Under a spraying drone's tank, a screw cap with a 36 × 2 mm thread must seal against the outlet neck and hold a strainer in place, yet come off often for cleaning. The cap's flat seat has a 36.5 mm relief round it behind the thread, and the strainer is a 20 mm thimble whose 26.8 mm flange lies flush in that seat; the neck presses with a bead 0.8 mm wide on a 29 mm circle, which stops 1.7 mm from the seat. The seal meets crop chemicals under a head of less than 200 mm, must not drop out of the loosened cap, and is needed 150 times a year.

The bead lands outside the strainer's flange, so one flat ring can seal against the cap and hold the strainer down as well. I have it cut by water jet from 2 mm FKM sheet, a rubber that resists a wide range of crop chemicals and their solvents. It must not be laser cut: burnt FKM gives off hydrogen fluoride, which is poisonous and corrodes the machine.

From 2 mm the bead squeezes it to 1.7, or 15 per cent. On so narrow a bead a hand can do that, and the head of liquid is tiny.

The hole is 21 mm: 0.5 mm clear of the thimble all round, while the ring still covers 2.9 mm of the flange. The outside is 36.9 mm, 0.4 mm over the relief, so the ring springs in behind the thread. It then keeps itself and the strainer in the cap when the cap is taken off.

The model, in OpenSCAD:

```openscad
// Outlet gasket.

$fn = 96;

OUTLET_D = 36;
GASKET_T = 2;
GASKET_GRIP = 0.9;
STRAINER_D = 20;
eps = 0.01;

outside = OUTLET_D + GASKET_GRIP;
inside = STRAINER_D + 1;
length = GASKET_T;

difference() {
    cylinder(d = outside, h = length);
    translate([0, 0, -eps])
        cylinder(d = inside, h = length + 2 * eps);
}
```
